- Lets a user set a meter's zero with a screwdriver, and stays put under a finger. 30,000 a year.
- Datum: the front face of the cover's guard; depths count inward.
- The guard's recess is 8.3 mm across and 1.3 mm deep. Behind it are a gland, 6.75 mm across, to 2.6 mm, and a 5.5 mm bore that ends at 6.0 mm.
- A 5 x 1 mm O-ring sits in the gland.
- A lever plate lies between 8.7 and 9.0 mm deep and turns about an axis 7 mm to the side. Its fork is 1.8 mm wide and points at the button. It must swing at least 7.2° each way. Behind it, the frame's arm begins 10.5 mm deep, and the button must stay clear of it.
- The button goes in from the front, and nothing may be forced by over-turning.
- -20 to 60 °C, dust.

A crank answers the over-turning: a pin 1.2 mm off centre swings the lever by asin(1.2 / 7) = 9.9° each way, or 9.0° after the fork's play, and the button can go round for ever.

The pin is 1.6 mm thick and still full where it crosses the lever. Its end narrows to 0.5 mm, so it finds the fork from 0.65 mm off when the cover goes on.

The head, 8 mm across and 1 mm thick, lies 0.3 mm below the guard. Its slot lies in line with the pin and so shows on which line the pin lies. The 5.25 mm shank squeezes the O-ring by a quarter, for the seal and for friction.

Two slits free a pair of arms, whose barbs measure 6.1 mm across and snap behind the 5.5 mm bore with 0.2 mm of end play. Acetal suits springy arms and a sliding pin. A flat on the head keeps the gate's scar off the guard.

The model, in FreeCAD:

```python
"""Zero button. z counts inward from the underside of the head, which lies 1.3 mm below the guard's front face."""

import math

import FreeCAD as App
import Part
from FreeCAD import Vector

LEAST_DRAFT = 0.5
BUTTON_D = 8
BUTTON_H = 1
BUTTON_Z = 1.3
BUTTON_HOLE = 5.5
BUTTON_SEAT = 6
GATE_FLAT = 0.5
GLAND_H = 1.3
BARB, BARB_W, SLIT = 0.3, 1.6, 1
THROW, PIN_D, PIN_TIP, PIN_TAPER, PIN_END = 1.2, 1.6, 0.5, 1.1, 8.9
BUTTON_SHANK, BARB_Z = BUTTON_HOLE - 0.25, BUTTON_SEAT - BUTTON_Z + 0.2


def mirrored_prisms(points, width):
    """Extrude a (y, z) outline to width, centred on x = 0, and pair it with its mirror image across y = 0."""
    corners = [Vector(-width / 2, y, z) for y, z in points]
    face = Part.Face(Part.makePolygon(corners + corners[:1]))
    prism = face.extrude(Vector(width, 0, 0))
    return [prism, prism.mirror(Vector(0, 0, 0), Vector(0, 1, 0))]


shank, end = BUTTON_SHANK / 2, BARB_Z + 0.9
button = Part.makeCylinder(BUTTON_D / 2, BUTTON_H, Vector(0, 0, -BUTTON_H))
rim = [e for e in button.Edges if e.BoundBox.ZMax < -BUTTON_H / 2]
button = button.makeFillet(0.3, rim)
button = button.fuse(Part.makeCylinder(shank, end))

# The screwdriver's slot lies in line with the pin; a flat keeps the gate's scar clear of the guard
slot_l = BUTTON_SHANK - SLIT
slot = Part.makeBox(slot_l, SLIT, BUTTON_H, Vector(-slot_l / 2, -SLIT / 2, -BUTTON_H))
flat = Part.makeBox(
    2 * GATE_FLAT, BUTTON_D, 2 * BUTTON_H, Vector(BUTTON_D / 2 - GATE_FLAT, -BUTTON_D / 2, -BUTTON_H)
)
button = button.cut(slot).cut(flat)

barbs = mirrored_prisms(
    [
        (shank - 0.4, BARB_Z),
        (BUTTON_HOLE / 2 + BARB, BARB_Z),
        (BUTTON_HOLE / 2 + BARB, BARB_Z + 0.1),
        (shank - 0.1, end),
        (shank - 0.4, end),
    ],
    BARB_W,
)
button = button.multiFuse(barbs).removeSplitter()

# Two slits free the barbed arms; the web between them carries the off-centre pin
slit_y = (PIN_D + 0.1 + SLIT) / 2
slit_foot = SLIT / 2 - (end - GLAND_H) * math.tan(math.radians(LEAST_DRAFT))
slits = mirrored_prisms(
    [
        (slit_y - slit_foot, GLAND_H),
        (slit_y + slit_foot, GLAND_H),
        (slit_y + SLIT / 2, end),
        (slit_y - SLIT / 2, end),
    ],
    BUTTON_D,
)
for slit in slits:
    button = button.cut(slit)

taper_z = PIN_END - PIN_TAPER
pin = Part.makeCylinder(PIN_D / 2, taper_z, Vector(-THROW, 0, 0)).fuse(
    Part.makeCone(PIN_D / 2, PIN_TIP / 2, PIN_TAPER, Vector(-THROW, 0, taper_z))
)

result = button.fuse(pin).removeSplitter()
Part.show(result)
```
